This loose guard hangs below the moving upper shield of a wafer pod opener and screens the front and right side, while the operator looks through it. Sizes run from the pod's axis, x to the operator and y to the right, and z from the shelf. Three slides, 20 mm wide, carry it by its inner faces: at x = 180.5 (y = -122 and 180) and at y = 197.5 (x = -75). Nuts hold each slide on two M3 studs, which are welded to the folded sheet 22 and 66 mm below its top edge. The upper shield's inner faces lie at x = 185, y = -148.5 and y = 217.5, and at x = 113 beside the passage to the tool, which runs out to y = -200. The fixed base reaches y = -144.5; the tower begins at x = -97. Lowered, the guard must fit between the shelf and z = 157.5; raised by 116 mm, it must overlap the upper shield, which ends at z = 264; beside the passage that shield ends at 274, and a gap of up to 3 mm is allowed. It should weigh under 1.5 kg, since it drops by its own weight. We need 20 a year.

Only 4 mm lies between base and upper shield on the left, so a single 1.5 mm sheet goes there, with 1.5 mm free inside and 1 mm outside. It is 304, laser cut and folded in three bends, which needs no tooling of its own. One bend, at the front left, is round, with a 10 mm outer radius.

The height is 155 mm. Lowered, it stands 1 mm off the shelf with its top at 156; raised, its top is at 272 and overlaps the upper shield by 8 mm, with a 2 mm gap beside the passage. The wing runs along x = 112 to y = -198, and the right side stops 3 mm short of the tower.

The front has a 254 x 76 mm window with 11 mm corners, centred at y = 34. Its ends leave room for a pane that laps 8 mm and still misses both slides. The shield weighs about 1.1 kg.

The model, in FreeCAD:

```python
"""Lower shield. x and y run from the pod's axis, z from the shield's own lower edge."""

import math

import FreeCAD as App
import Part
from FreeCAD import Vector

SHEET = 1.5
LEG_FRONT = -97
TOWER_GAP = 3
FRONT = 182
NEAR = -147.5
FAR = 199
WING = 112
TIP = -198
RADIUS = 10
WINDOW_Y = 34
WINDOW_Z = 67
SHIELD_H = 155
SHIELD_END = LEG_FRONT + TOWER_GAP
WINDOW_W = 254
WINDOW_H = 76
WINDOW_R = 11


def outline(points):
    """The face within points (x, y) or (x, y, corner radius), which run anticlockwise."""
    corners = []
    for before, point, after in zip(points[-1:] + points[:-1], points, points[1:] + points[:1]):
        corner = Vector(*point[:2])
        if len(point) == 2:
            corners.append([corner])
            continue
        radius = point[2]
        a = (Vector(*before[:2]) - corner).normalize()
        b = (Vector(*after[:2]) - corner).normalize()
        half = a.getAngle(b) / 2
        reach = radius / math.tan(half)
        middle = corner + (a + b).normalize() * (radius / math.sin(half) - radius)
        corners.append([corner + a * reach, middle, corner + b * reach])

    edges = []
    for before, corner in zip(corners[-1:] + corners[:-1], corners):
        edges.append(Part.LineSegment(before[-1], corner[0]).toShape())
        if len(corner) == 3:
            edges.append(Part.Arc(*corner).toShape())
    return Part.Face(Part.Wire(edges))


def folded(path, t):
    """The section of a sheet of thickness t that lies left of path. A third figure is a bend's outer radius; else the inner one is t."""
    ways = [(Vector(*b[:2]) - Vector(*a[:2])).normalize() for a, b in zip(path, path[1:])]
    right, left = [], []
    for point, a, b in zip(path, [ways[0], *ways], [*ways, ways[-1]]):
        other = Vector(*point[:2]) + Vector(-a.y - b.y, a.x + b.x, 0) * (t / (1 + a.dot(b)))
        outer, turn = point[2] if len(point) == 3 else 2 * t, a.cross(b).z
        radii = [(), ()] if abs(turn) < 1e-9 else [(outer,), (outer - t,)][::1 if turn > 0 else -1]
        right.append((*point[:2], *radii[0]))
        left.append((other.x, other.y, *radii[1]))
    return outline(right + left[::-1])


path = [(WING, TIP), (WING, NEAR), (FRONT, NEAR, RADIUS), (FRONT, FAR), (SHIELD_END, FAR)]
wall = folded(path, SHEET).extrude(Vector(0, 0, SHIELD_H))

window = Part.makeBox(
    3 * SHEET, WINDOW_W, WINDOW_H,
    Vector(FRONT - 2 * SHEET, WINDOW_Y - WINDOW_W / 2, WINDOW_Z - WINDOW_H / 2),
)
window = window.makeFillet(WINDOW_R, [e for e in window.Edges if e.BoundBox.XLength > SHEET])

result = wall.cut(window)
Part.show(result)
```
